We need the rear half of the mains box on a 120 V heated pump. The other half, a cover, closes the front, top and bottom. Zero is the face of the copper strap that the box is screwed to; heights are from the box's middle.

The cover is 70 mm wide, 68 mm high inside, and the inner face of its front is 60 mm from the strap. Through that front comes a power inlet 45.5 mm across, which ends 31 mm from the strap. At heights 22 and -22, M4 screws go through your back and the strap into a switch behind it; an M4 earth screw goes into the strap at -6. A serrated washer lies on your back under each of the three. Two heater leads leave on the pump's side, 13 mm from the strap, at heights 17 and -17, in silicone grommets for 8 mm holes.

The strap runs at up to 108 °C. The box must be earthed. Indoors, 300 a year.

The cover already closes three sides, so this half is a simple channel: a back and two sides, laser cut from 1 mm steel sheet and folded twice. Steel is cheap, stands 108 °C and can be earthed. Paint keeps rust off, but it insulates: the serrated washer under the earth screw must cut through it to the steel, or the box is not earthed.

It is 70 mm wide, flush with the cover. Its height is 67 mm, which gives 0.5 mm at top and bottom inside the cover. The sides are 59 mm deep and stop 1 mm short of the cover's front, so the cover seats without touching them.

Between the sides there are 68 mm, or about 11 mm beside the power inlet, and 30 mm behind it for bending stiff leads to their terminals.

Three 4.5 mm holes in the back take the two fixing screws and the earth screw. The two 8 mm grommet holes are both in the side toward the pump, well away from the bends, where a folded sheet would pull them out of round.

CAD program (CadQuery, mm):

```python
"""Junction box, lying on its back: z = 0 is the strap's face, y is up and the pump is toward +x."""

import cadquery as cq

GROMMET_HOLE = 8
BOX_W = 70
BOX_DEPTH = 61
BOX_T = 1
SIDE_H, SIDE_L = BOX_W - 3, BOX_DEPTH - 2
SWITCH_SCREW = 22
BOX_LEADS = [(13, 17), (13, -17)]  # from the back of the box, above its middle
EARTH_Y = -6
BOX_SCREWS = (SWITCH_SCREW, -SWITCH_SCREW, EARTH_Y)
M4_HOLE = 4.5


def folded(width, length, height, t):
    """Sheet folded into a U, with an inside radius of one thickness."""
    outside = (
        cq.Workplane("XY")
        .box(width, length, height, centered=(True, True, False))
        .edges("|Y and <Z")
        .fillet(2 * t)
    )
    inside = (
        cq.Workplane("XY", origin=(0, 0, t))
        .box(width - 2 * t, length, height - t, centered=(True, True, False))
        .edges("|Y and <Z")
        .fillet(t)
    )
    return outside.cut(inside)


screw_holes = (
    cq.Workplane("XY")
    .pushPoints([(0, y) for y in BOX_SCREWS])
    .circle(M4_HOLE / 2)
    .extrude(BOX_T)
)
lead_holes = (
    cq.Workplane("YZ", origin=(BOX_W / 2 - BOX_T, 0, 0))
    .pushPoints([(y, z) for z, y in BOX_LEADS])
    .circle(GROMMET_HOLE / 2)
    .extrude(BOX_T)
)

result = folded(BOX_W, SIDE_H, SIDE_L, BOX_T).cut(screw_holes).cut(lead_holes)
```
